An upright wall in a battery tractor parts the battery room from a sealed electrical bay and carries the bay's equipment panel, 10 kg with its centre about 50 mm off the wall. Measured forward from the bulkhead's front face and up from the battery floor's underside, the battery room ends at 307 mm; beyond it the bay's floor lies at 128 mm, with the front wheel's space below. The battery floor is welded to the wall and bears a 170 kg battery. From 307 mm forward the steering deck is welded to it too, with its underside at 193 mm; the front wheel pushes up on that deck with about 2,300 N, at 452 mm forward. The body's nose plate closes the bay at 658 mm, and a 3 mm roof at 514 to 517 mm. The wall must stand above that roof, to 531 mm, so that water on it drains aft and not into the battery room. The panel hangs on four M6 points at 27 and 483 mm forward, 174 and 470 mm up, and its nuts must be reached from the bay alone. Two cable looms pass at 552 mm forward, 242 and 417 mm up, in grommets for 50 mm holes. Water and battery gas must stay out of the bay. 120 are needed a year.

The wall has to be tight, and it helps to carry the battery and the front wheel. The panel's moment is 98 N × 50 mm, which over the 296 mm between upper and lower fixings is only 17 N. The front wheel asks more. If one wall took all its 2,300 N, 452 mm from the bulkhead, the moment would be 1,040 Nm. On the wall's lesser height of 403 mm, 3 mm thick, with a section modulus of 81,200 mm³, that is 13 N/mm², against a yield of 235. The battery's 1,670 N act nearer the bulkhead and bend it less. A 3 mm plate of S235 is ample, and thick enough for an unbroken weld to its neighbours.

I cut it in one piece by laser, without bends. The outline is an L: full height beside the battery, then stepped up by 128 mm where the wheel needs the space below. One plate avoids a seam at that step.

The panel points are four 6 mm holes for press-in studs. Their heads sink into the face away from the bay, so the nuts go on from the bay and no loose bolt passes through the wall. The two 50 mm holes take the grommets. The plate is flat and its holes go straight through, so one blank serves either side of the tractor. It is powder coated after welding.

The model, in CadQuery:

```python
"""Bay wall. X runs forward from the tractor's rear face and Z up from the ground, so the brief's datum lies at X 438, Z 69. Y = 0 is the middle of the plate."""

from math import radians, tan
import cadquery as cq

HALF, SKIN = 370, 3
COVER_FIT = 3
LINING = HALF - SKIN
FRAME_HALF = LINING - COVER_FIT
SIDE_LENGTH, V_ANGLE = 1030, 30
SIDE_T = 5
WALL_T, BULKHEAD_X, WALL_TOP = 3, 435, 600
BAY_Y = 240
BAY_FLOOR_Z = 200
TRAY_Z = 69
TRAY_X = 745
GROMMET_HOLE = 50
DOOR_AT = (693, 391)
PANEL_SIZE = (480, 320)


def tand(a):
    return tan(radians(a))


def shoulder(out=0):
    """Where side and V meet in plan, so far outside the chassis."""
    return SIDE_LENGTH + out * tand((90 - V_ANGLE) / 2), FRAME_HALF + out


def v_x(y, out=0):
    return shoulder(out)[0] + (shoulder(out)[1] - y) * tand(V_ANGLE)


BAY_WAYS = [(990, z) for z in (311, 486)]

rear, front = BULKHEAD_X + WALL_T, v_x(BAY_Y, -SIDE_T)
result = (
    cq.Workplane("XZ")
    .polyline([
        (rear, TRAY_Z),
        (TRAY_X, TRAY_Z),
        (TRAY_X, BAY_FLOOR_Z - WALL_T),
        (front, BAY_FLOOR_Z - WALL_T),
        (front, WALL_TOP),
        (rear, WALL_TOP),
    ])
    .close()
    .pushPoints(BAY_WAYS)
    .circle(GROMMET_HOLE / 2)
    .center(*DOOR_AT)
    .rarray(PANEL_SIZE[0] - 24, PANEL_SIZE[1] - 24, 2, 2)
    .circle(6 / 2)  # press-in studs
    .extrude(WALL_T / 2, both=True)
)
```
